- Rear wall of a small suction head that slides on rails. It sets the distance between the head's two side plates, and so how freely the rails run.
- Datum: the head's centreline at the level of the bed it slides over; y across, z up.
- Side plates: inner faces 282 mm apart. M4 screws come through them at z = 34 and 94. Their front ends are screwed to a front plate of the same length.
- Runner blocks: outside the side plates, on shims 0.5 mm thick as drawn, whose thickness is picked at assembly so that the rails run free.
- Sheet cover: underside at z = 103.5; M4 from the rear at (±115, 84).
- Inside: pump of 0.55 kg, M4 at (-128, 42) and (-12, 42); valve block, M3 at (12, 58) and (128, 58).
- Outside: energy chain's bracket, M3 at (96.5, 16.5) and (127.5, 16.5). Its lead enters between them.
- The head moves at 400 mm/s and pulls 200 N, shared by the side plates.
- Yearly need: 50.

The length is what matters here. If it is wrong, the runner blocks bind or rattle until other shims are picked, and if it differs from the front plate's, the side plates are not parallel. A bent sheet would bring its bend errors into that size, so this is a flat 6061 plate, laser-cut a little long and then milled to 282 mm at both ends. The milled ends also hold the side plates square.

It is 10 mm thick so that the side plates' M4 screws can go into its ends, with 3 mm of metal on each side of the thread. They are tapped 12 mm deep.

The plate runs from z = 8 to 101.5, which keeps it off the bed and 2 mm under the cover. Pump, valve, chain bracket and cover all screw into threads in the plate itself, so no nuts are needed inside a crowded head. A notch 14 mm wide, open at the lower edge, lets the chain's lead be laid in with its plug already on.

CAD program (build123d, mm):

```python
"""Head back."""

import math
from build123d import *

X, Y, Z = Vector(1, 0, 0), Vector(0, 1, 0), Vector(0, 0, 1)
SIDES = (1, -1)  # right, left
ON_BASE = (Align.CENTER, Align.CENTER, Align.MIN)


def sin(angle):
    return math.sin(math.radians(angle))


def cos(angle):
    return math.cos(math.radians(angle))


def both(*points):
    """The points on the right, then their images on the left."""
    return [(side * x, *rest) for side in SIDES for x, *rest in points]


PITCH = {3: 0.5, 4: 0.7, 5: 0.8, 6: 1, 8: 1.25, 10: 1.5, 12: 1.75, 22: 1}
LUG = (14, 3)
VACUUM_PUMP = (130, 60, 70, 2, "top", 4)
VACUUM_VALVE = (130, 30, 36, 5, "top", 3)
BLOCK_15 = (16, 4, 32, 42, 27, 20, 25, 3, 5)
SKIN_T = 1.5
COVER_REAR = -350
COVER_TOP = 105
PLATE_Z = -78
PLATE_T = 10
CHEEK_IN = 190
PLATE_TOP = PLATE_Z + PLATE_T
REACH = 530
CHAIN_R = 38
CHAIN_Y = 112
CHAIN_BEND_X = -363
CHAIN_END = (12, 40, 17)
CHAIN_END_PITCH = 31
BAR_T = 10
BLOCK_SHIM = 0.5
BAR_Y = CHEEK_IN - BLOCK_SHIM - BLOCK_15[0] - BAR_T / 2
HEAD_OUT, HEAD_SIDE_T, FACE_T, HEAD_LOW = BAR_Y - BAR_T / 2 - BLOCK_15[0] - BLOCK_SHIM, 6, 10, 8
HEAD_IN = HEAD_OUT - HEAD_SIDE_T
HEAD_BACK = COVER_REAR + SKIN_T
BACK_SCREWS_Z = (34, 94)
COVER_SCREW = (115, 84)
PUMP_AT = (-70, 42)
VALVE_AT = (70, 58)


def circles(diameter, points, mode=Mode.SUBTRACT):
    with Locations(*points):
        Circle(diameter / 2, mode=mode)


def rectangle(x0, x1, y0, y1, radius=0, mode=Mode.ADD):
    with Locations(((x0 + x1) / 2, (y0 + y1) / 2)):
        if radius:
            RectangleRounded(abs(x1 - x0), abs(y1 - y0), radius, mode=mode)
        else:
            Rectangle(abs(x1 - x0), abs(y1 - y0), mode=mode)


def window(x0, x1, y0, y1, radius=0):
    rectangle(x0, x1, y0, y1, radius, Mode.SUBTRACT)


def facing(point, way, side=None):
    """A place whose z runs along way, and its x along side."""
    way = Vector(way)
    return Plane(Vector(point), side or (Z if abs(way.Z) < 0.9 else X), way).location


def holes(diameter, points, way, depth, mode=Mode.SUBTRACT):
    with Locations(*[facing(point, way) for point in points]):
        Cylinder(diameter / 2, depth, align=ON_BASE, mode=mode)


def tapped(thread, points, way, depth):
    """Blind tapped holes: the thread at its major diameter, and the tap drill three pitches deeper."""
    holes(thread, points, way, depth)
    holes(round(thread - PITCH[thread] + 0.01, 1), points, way, depth + 3 * PITCH[thread])


def lugs(unit, at):
    """Where the two screws of an electric unit stand."""
    x, y, angle = at
    return [(x + side * (unit[0] - LUG[0]) / 2 * cos(angle), y + side * (unit[0] - LUG[0]) / 2 * sin(angle)) for side in SIDES]


CHAIN_LOW = PLATE_TOP + CHAIN_END[2] / 2
CHAIN_ENDS = [Vector(CHAIN_BEND_X + REACH + 15, CHAIN_Y, CHAIN_LOW), Vector(HEAD_BACK - CHAIN_END[0] / 2, CHAIN_Y, CHAIN_LOW + 2 * CHAIN_R)]  # on the base, on the head
CHAIN_SCREWS_Y = [CHAIN_Y + side * CHAIN_END_PITCH / 2 for side in SIDES]
HEAD_TOP_Z = COVER_TOP - SKIN_T
COVER_SCREWS = both(COVER_SCREW)


def head_end(stock):
    """The head's front plate and this back are milled to one length, which sets the gauge of the head's runner blocks."""
    rectangle(-HEAD_IN - stock, HEAD_IN + stock, HEAD_LOW, HEAD_TOP_Z - 2)
    circles(4, COVER_SCREWS)


stock = 0

with BuildPart() as back:
    with BuildSketch(Plane.YZ):
        head_end(stock)
        circles(4, lugs(VACUUM_PUMP, (*PUMP_AT, 0)))
        circles(3, lugs(VACUUM_VALVE, (*VALVE_AT, 0)) + [(y, CHAIN_ENDS[1].Z) for y in CHAIN_SCREWS_Y])
        window(CHAIN_Y - 7, CHAIN_Y + 7, 0, CHAIN_ENDS[1].Z + 7, 5)  # the chain's lead comes in here
    extrude(amount=FACE_T)
    for side in () if stock else SIDES:
        tapped(4, [(FACE_T / 2, side * HEAD_IN, z) for z in BACK_SCREWS_Z], Y * -side, 12)

result = back.part
```
